- Finger lever that works an air valve in the grip of a hydraulic cutter. Two levers per tool make 300 a year.
- Datum: its pivot, a 4 mm pin, 35 mm long, set 9.2 mm off the grip's axis, in a tongue 27 mm wide.
- The valve's ball nose, 5.4 mm radius, stands 17 mm along from the pivot. It must be pushed in by 5.4 mm, against up to 55 N.
- At rest the lever stands 16° off the grip, held out by the valve. A flat on the grip, 7.3 mm outside the pivot and running back from it, is there as a stop.
- The grip's radius is 18.5 mm up to 29.5 mm past the pivot, then narrows to 16.25 mm.
- Effort: 25 N or less at four fingers.
- A guard passes about 85 mm from the grip's axis near the fingertips.
- Wet, hosed daily.

Four fingers need a long, smooth strip, and the valve needs a short arm. With the fingers about 80 mm from the pivot and the nose at 17 mm, 55 N becomes 55 × 17 / 80 = 12 N.

The lever is laser cut from 3 mm 304 strip, bent, tumbled and polished. It is 22 mm wide and reaches 130 mm past the pivot, with 8 mm corner radii for the fingers.

Two ears are bent up, 28 mm apart, which leaves 0.5 mm on each side of the tongue. Their 4.1 mm holes turn freely on the pin. The strip's inner face lies 10 mm outside the pivot. Squeezed through 17.3°, it comes to rest on the grip's shoulder and on its narrower part, so a hard squeeze goes into the grip and not into the valve.

A tail, 8.3 mm long behind the pivot, meets the flat and sets the rest angle. The valve's nose bears on a flat face, not on an edge.

The part in OpenSCAD (millimetres):

```openscad
// Lever. Its tail rests against the grip; squeezed, it lies on the grip's shoulder and on its narrower part.

$fn = 96;

LEVER_L = 130;
LEVER_W = 22;
LEVER_T = 3;
LEVER_TAIL = 8.3;
LEVER_DROP = 10;
EAR_R = 7;
EAR_HOLE = 4.1;
EAR_GAP = LEVER_W + 2 * LEVER_T;
CORNER_R = 8;
eps = 0.01;

// Bar along X, centred on X and Y, standing on z = 0, its long edges rounded by r
module rounded_bar(length, width, height, r) {
    rotate([90, 0, 90])
        linear_extrude(height = length, center = true)
            hull()
                for (y = [-width / 2 + r, width / 2 - r], z = [r, height - r])
                    translate([y, z]) circle(r = r);
}

module channel() {
    translate([0, 0, -LEVER_DROP - LEVER_T])
        rounded_bar(2 * EAR_R, EAR_GAP + 2 * LEVER_T, 3 * LEVER_DROP, 2 * LEVER_T);
}

module gap() {
    translate([0, 0, -LEVER_DROP])
        rounded_bar(2 * EAR_R + 2 * eps, EAR_GAP, 3 * LEVER_DROP, LEVER_T);
}

module ear_profile() {
    rotate([90, 0, 0])
        linear_extrude(height = 2 * EAR_GAP, center = true)
            difference() {
                union() {
                    translate([-EAR_R, -2 * LEVER_DROP]) square([2 * EAR_R, 2 * LEVER_DROP]);
                    circle(r = EAR_R);
                }
                circle(d = EAR_HOLE);
            }
}

module plate() {
    translate([0, 0, -LEVER_DROP - LEVER_T])
        linear_extrude(height = LEVER_T)
            hull() {
                translate([-LEVER_TAIL, -LEVER_W / 2])
                    square([LEVER_TAIL + LEVER_L - CORNER_R, LEVER_W]);
                for (side = [-1, 1])
                    translate([LEVER_L - CORNER_R, side * (LEVER_W / 2 - CORNER_R)])
                        circle(r = CORNER_R);
            }
}

module lever() {
    union() {
        intersection() {
            difference() {
                channel();
                gap();
            }
            ear_profile();
        }
        plate();
    }
}

lever();
```
